At the rod end of a 12 bar air cylinder, this cap closes a 63 mm bore whose barrel begins 40 mm behind the mounting face (datum), with a 1.2 mm lead-in; a 60 × 2 mm O-ring seals the joint. It needs a 45 d11 centring collar ahead of the datum and must hold a 30 × 22 mm rod bush with a DIN 472 circlip and a 31 mm rod seal, 10.5 mm long with a 32.8 mm bead, while the 20 mm rod's spanner flats end 30.5 mm ahead; behind it, a 28 mm cushion sleeve comes to within 21.5 mm of the datum, through a 48 mm floating seal with 51.8 mm lugs, 2.3 mm thick, that lifts 1 mm and whose seat is at 42 mm. Four M8 screws with 12 mm heads, 33.5 mm long, sit on a 56.5 mm square and carry 3.74 kN in all, air comes by a G3/8 port on top, the room is 75 mm square, and the yearly need is 20,000.

Die-cast A380 forms the lobes, pockets and port boss in one shot; fits, grooves, screw holes, port and threads are cut. Pockets up to 37 mm deep, parted by four ribs 2.8 mm thick at their outer edge, thin the block round the hub, and every cored wall has draft.

The nose ends 28 mm ahead of the face, so the flats stay 2.5 mm clear. Collar, seal gland and bush seat are turned in one chucking and share an axis. The bush rests on a 26 mm ledge, and the circlip groove lies in front of it.

On the barrel side a 6.5 mm spigot carries the O-ring. A 3.3 mm groove gives the 2.3 mm lugs their 1 mm of float. Behind the seat, a 34 mm well runs down to 10.9 mm from the face, 10.6 mm beyond the sleeve's tip, and an 11 mm passage joins it to the port.

Screw heads sink 34 mm, just below the face, and bear on the last 6 mm of casting.

The part in build123d (millimetres):

```python
"""Front cap. z = 0 is the mounting face and z runs toward the barrel; the top, with the port, is +y."""

import math
from build123d import *

BORE = 63
WIDTH = 75
SCREW_SQUARE = 56.5
CENTRING_D = 44.85  # ISO 15552 centring collar, 45 d11
SCREW_R = SCREW_SQUARE / math.sqrt(2)
LEAD = 0.5  # lead-in chamfers
CAP_L = 40
CAP_DRAFT = 0.75
CAP_RING_D = 70
CAP_LOBE_R = (WIDTH - SCREW_SQUARE) / 2
CAP_NECK, CAP_CREASE_R = 17, 0.8  # across a lobe's flanks, and their blend into the ring
PAD_W, PAD_FROM, PAD_R = 51, 10, 2.5
POCKET_D, HUB_D = 63.5, 46.4
ARCH_R, ARCH_RISE = 28.5, 4.7  # the upper pocket's arc is centred higher, which thins the solid shoulders
POCKET_DEPTH, POCKET_DRAFT, RING_DRAFT, POCKET_R = 37, 1.5, 1, 0.8
RIB_W, RIB_SUNK, RIB_R = 2.8, 0.5, 1.2
HEAD_BORE_D = 14
HEAD_BORE_DEPTH, SCREW_HOLE_D = 34, 8.5
PORT_Z, PORT_OFFSET = 27.5, -6.5
PORT_D = 16.66
PORT_DEPTH = 12
PORT_MOUTH_D = 17.6
PORT_CORE_D, PORT_CORE_DEPTH, PORT_BOSS_R, PORT_BOSS_SLOPE = 15.25, 14.5, 11, 60
PASSAGE_D, PASSAGE_DEPTH = 11, 30
SPIGOT_D, SPIGOT_L = BORE - 0.1, 6.5  # its pilot land, ahead of the O-ring, is 2.4 thick
SPIGOT_END = CAP_L + SPIGOT_L
CAP_RING_BORE = 60
CAP_GROOVE_FROM, CAP_GROOVE_W = CAP_L + 1.5, 2.6  # wholly past the barrel's lead-in
SEAT_D, SEAT_DEPTH = 49.6, 4.5  # holds the cushion seal; its floor is the check valve's seat
LUG_H, SEAL_FLOAT = 2.3, 1  # the seal's lugs, and how far it lifts off the seat
LUG_GROOVE_D, LUG_GROOVE_W = 52.4, LUG_H + SEAL_FLOAT
SEAT_FLOOR = SPIGOT_END - SEAT_DEPTH
WELL_D, WELL_DRAFT = 34, 1.5  # the cushion sleeve dives into this well
DIMPLE_D, DIMPLE_DRAFT = 4, 3
FACE_DIMPLES = [(-17.6, 29.8, 4.5), (17.6, 29.8, 1.5)]  # x, y, depth; the barrel's end covers them
SEAT_DIMPLES = [(-11, 19, 4.5), (-1, 22, 4)]  # outside the valve's sealing band
CORNER_PIN_AT, CORNER_PIN_D, CORNER_PIN_FROM, CORNER_PIN_L = (-18.5, 23.6), 2.9, 23, 12  # deepens the upper pocket beside its rib
NOSE_L, NOSE_D, COLLAR_L = 28, 42.5, 15.5
GLAND_D = 31
GLAND_DEPTH, BEAD_GROOVE_D, BEAD_GROOVE_FROM, BEAD_GROOVE_W = 11, 33, 3, 3
BUSH_SEAT_D, BUSH_L = 30, 22  # H8
CLIP_GROOVE_D, CLIP_GROOVE_W, CLIP_EDGE = 31.4, 1.3, 2.1  # for a DIN 472 circlip 30 x 1.2
LEDGE_D, LEDGE_L = 26, 2.5  # the bush lies between this ledge and the circlip
GLAND_FLOOR = GLAND_DEPTH - NOSE_L
CLIP_GROOVE_FROM = GLAND_FLOOR + CLIP_EDGE
BUSH_FROM = CLIP_GROOVE_FROM + CLIP_GROOVE_W
FRONT_WELL_FLOOR = BUSH_FROM + BUSH_L + LEDGE_L
BUFFER_D = 48
ABOVE, BELOW = (Align.CENTER, Align.CENTER, Align.MIN), (Align.CENTER, Align.CENTER, Align.MAX)


def tan(degrees):
    return math.tan(math.radians(degrees))


def half_section(outline):
    """The face to revolve about z."""
    with BuildSketch(Plane.XZ) as section:
        with BuildLine():
            Polyline(*outline, close=True)
        make_face()
    return section.sketch


def groove(inner_d, outer_d, z, width):
    return half_section([(inner_d / 2, z), (outer_d / 2, z), (outer_d / 2, z + width), (inner_d / 2, z + width)])


def lobe(radius, neck):
    """One corner lobe along +x: round about its screw, between two straight flanks."""
    crease = SCREW_R + math.sqrt(radius ** 2 - (neck / 2) ** 2)
    with BuildSketch() as outline:
        with BuildLine():
            Polyline((crease, neck / 2), (0, neck / 2), (0, -neck / 2), (crease, -neck / 2))
            ThreePointArc((crease, -neck / 2), (SCREW_R + radius, 0), (crease, neck / 2))
        make_face()
    return outline.sketch


def cap_outline():
    """A cap's outline at the barrel, where the die parts."""
    corner = lobe(CAP_LOBE_R, CAP_NECK)
    with BuildSketch() as outline:
        Circle(CAP_RING_D / 2)
        with PolarLocations(0, 4, 45):
            add(corner)
        with Locations((0, WIDTH / 2)):
            Rectangle(SCREW_SQUARE, 2 * CAP_LOBE_R - 4, align=(Align.CENTER, Align.MAX))
        fillet([v for v in outline.vertices() if abs(math.hypot(v.X, v.Y) - CAP_RING_D / 2) < 0.01 and min(abs(v.X), abs(v.Y)) > 1], CAP_CREASE_R)
    return outline.sketch


def is_sharp(solid, edge):
    normals = [face.normal_at(edge @ 0.5) for face in solid.faces() if any(edge.is_same(own) for own in face.edges())]
    return len(normals) == 2 and normals[0].get_angle(normals[1]) > 5


def port_boss():
    """Fills the upper pocket round the port, and joins the nearer rib."""
    top, side = PORT_Z - PORT_BOSS_R, PORT_OFFSET + PORT_BOSS_R
    knee = PORT_OFFSET - PORT_BOSS_R * tan(PORT_BOSS_SLOPE / 2)
    with BuildPart() as boss:
        with BuildSketch(Plane.XZ) as section:
            Polygon((knee, top), (side, top), (side + (CAP_L - top) * tan(POCKET_DRAFT), CAP_L), (knee - (CAP_L - top) / tan(PORT_BOSS_SLOPE), CAP_L), align=None)
            fillet(section.vertices().group_by(Axis.Y)[0], PORT_BOSS_R - 1)
        extrude(amount=-WIDTH / 2)
        split(bisect_by=Plane((0, 0, 0), z_dir=(1, 1, 0)))
    return boss.part


def cap_pockets(upper):
    """The room round the hub, parted by four ribs: the upper pocket, or the other three."""
    radius, rise = (ARCH_R, ARCH_RISE) if upper else (POCKET_D / 2, 0)
    lean = POCKET_DEPTH * tan(POCKET_DRAFT)
    with BuildPart() as room:
        with Locations(Location((0, rise, -1), (0, 0, -90))):
            Cone(radius, radius - POCKET_DEPTH * tan(RING_DRAFT), POCKET_DEPTH + 1, align=ABOVE)
        revolve(to_axis([(HUB_D / 2, -1), (HUB_D / 2 + lean, POCKET_DEPTH)]), Axis.Z, mode=Mode.SUBTRACT)
        for diagonal in (45, -45):
            with BuildSketch(Plane.XZ.rotated((0, 0, diagonal))) as rib:
                Polygon((-RIB_W / 2, RIB_SUNK), (RIB_W / 2, RIB_SUNK), (RIB_W / 2 + lean, POCKET_DEPTH), (-RIB_W / 2 - lean, POCKET_DEPTH), align=None)
                fillet(rib.vertices().group_by(Axis.Y)[0], RIB_R)
            extrude(amount=POCKET_D, both=True, mode=Mode.SUBTRACT)
        add(port_boss(), mode=Mode.SUBTRACT)
        with Locations(Location((0, 0, -1), (0, 0, 45))):
            Box(WIDTH, WIDTH, WIDTH, align=Align.MIN, mode=Mode.INTERSECT if upper else Mode.SUBTRACT)
        inner = [edge for edge in room.edges() if edge.bounding_box().min.Z > 0 and abs(abs((edge @ 0.5).X) - (edge @ 0.5).Y) > 0.01]
        fillet([edge for edge in inner if is_sharp(room.part, edge)], POCKET_R)
    return room.part


def cap_block(stock=0):
    """The drafted body of a cap with its level pad and its pockets; stock lengthens it at the mounting face."""
    with BuildPart() as block:
        parting = Plane.XY.offset(CAP_L)
        extrude(parting * cap_outline(), -CAP_L - stock)
        draft(block.faces().filter_by(Plane.XY, reverse=True), parting, -CAP_DRAFT)
        with BuildSketch(Plane.XZ.offset(-WIDTH / 2)) as pad:
            with Locations((0, PAD_FROM)):
                Rectangle(PAD_W, CAP_L - PAD_FROM, align=(Align.CENTER, Align.MIN))
            fillet(pad.vertices().group_by(Axis.Y)[0], PAD_R)
        extrude(amount=2)
        for upper in (False, True):
            add(cap_pockets(upper), mode=Mode.SUBTRACT)
        with Locations((*CORNER_PIN_AT, CORNER_PIN_FROM)):
            Cone(CORNER_PIN_D / 2, CORNER_PIN_D / 2 - CORNER_PIN_L * tan(POCKET_DRAFT), CORNER_PIN_L, align=ABOVE, mode=Mode.SUBTRACT)
    return block.part


def dimples():
    """Cored from the barrel's side; each pin reaches 1 above its face."""
    with BuildPart() as pins:
        for places, face in ((FACE_DIMPLES, CAP_L), (SEAT_DIMPLES, SEAT_FLOOR)):
            for x, y, depth in places:
                with Locations((x, y, face + 1)):
                    Cone(DIMPLE_D / 2 - depth * tan(DIMPLE_DRAFT), DIMPLE_D / 2 + tan(DIMPLE_DRAFT), depth + 1, align=BELOW)
                fillet(pins.edges(Select.LAST).group_by(Axis.Z)[0], POCKET_R)
    return pins.part


def well_outline(floor):
    floor_r = WELL_D / 2 - (SEAT_FLOOR - floor) * tan(WELL_DRAFT)
    return [(0, floor), (floor_r - 1, floor), (floor_r, floor + 1), (WELL_D / 2, SEAT_FLOOR), (0, SEAT_FLOOR)]


SPIGOT_OUTLINE = [(SPIGOT_D / 2 - 0.3, SPIGOT_END), (SPIGOT_D / 2, SPIGOT_END - 0.3), (SPIGOT_D / 2, CAP_L)]
SEAT_OUTLINE = [(SEAT_D / 2 + 0.3, SPIGOT_END), (SEAT_D / 2, SPIGOT_END - LEAD), (SEAT_D / 2, SEAT_FLOOR), (WELL_D / 2 + 0.3, SEAT_FLOOR), (WELL_D / 2 - 0.3, SEAT_FLOOR - 0.6)]
NOSE_OUTLINE = [(NOSE_D / 2 - LEAD, -NOSE_L), (NOSE_D / 2, -NOSE_L + LEAD), (NOSE_D / 2, -COLLAR_L - 1), (CENTRING_D / 2, -COLLAR_L), (CENTRING_D / 2, 0)]
GLAND_OUTLINE = [(GLAND_D / 2 + 0.3, -NOSE_L), (GLAND_D / 2, -NOSE_L + LEAD), (GLAND_D / 2, GLAND_FLOOR - LEAD), (BUSH_SEAT_D / 2, GLAND_FLOOR),
                 (BUSH_SEAT_D / 2, BUSH_FROM + BUSH_L), (LEDGE_D / 2, BUSH_FROM + BUSH_L), (LEDGE_D / 2, FRONT_WELL_FLOOR)]
PORT_PLANE = Plane((PORT_OFFSET, WIDTH / 2, PORT_Z), x_dir=(1, 0, 0), z_dir=(0, 1, 0))


def to_axis(outline):
    """Closes an outline along the z axis."""
    return half_section([(0, outline[0][1]), *outline, (0, outline[-1][1])])


def plain_cap(well_floor):
    """The cap without its nose and rod bore: block, spigot, cushion seat and well, screw holes and port."""
    with BuildPart() as cap:
        add(cap_block())
        revolve(to_axis(SPIGOT_OUTLINE), Axis.Z)
        add(dimples(), mode=Mode.SUBTRACT)
        revolve(groove(CAP_RING_BORE, BORE, CAP_GROOVE_FROM, CAP_GROOVE_W), Axis.Z, mode=Mode.SUBTRACT)
        revolve(half_section(well_outline(well_floor)), Axis.Z, mode=Mode.SUBTRACT)
        revolve(to_axis(SEAT_OUTLINE), Axis.Z, mode=Mode.SUBTRACT)
        revolve(groove(BUFFER_D, LUG_GROOVE_D, SEAT_FLOOR, LUG_GROOVE_W), Axis.Z, mode=Mode.SUBTRACT)
        with Locations(Plane.YX), GridLocations(SCREW_SQUARE, SCREW_SQUARE, 2, 2):
            CounterBoreHole(SCREW_HOLE_D / 2, HEAD_BORE_D / 2, HEAD_BORE_DEPTH, CAP_L)
        with Locations(PORT_PLANE):
            CounterSinkHole(PORT_D / 2, PORT_MOUTH_D / 2, PORT_DEPTH, 90)
            Hole(PORT_CORE_D / 2, PORT_CORE_DEPTH)
            Hole(PASSAGE_D / 2, PASSAGE_DEPTH)
    return cap.part


with BuildPart() as cap:
    add(plain_cap(FRONT_WELL_FLOOR))
    revolve(to_axis(NOSE_OUTLINE), Axis.Z)
    revolve(to_axis(GLAND_OUTLINE), Axis.Z, mode=Mode.SUBTRACT)
    revolve(groove(BUSH_SEAT_D, BEAD_GROOVE_D, BEAD_GROOVE_FROM - NOSE_L, BEAD_GROOVE_W), Axis.Z, mode=Mode.SUBTRACT)
    revolve(groove(LEDGE_D, CLIP_GROOVE_D, CLIP_GROOVE_FROM, CLIP_GROOVE_W), Axis.Z, mode=Mode.SUBTRACT)

result = cap.part
```
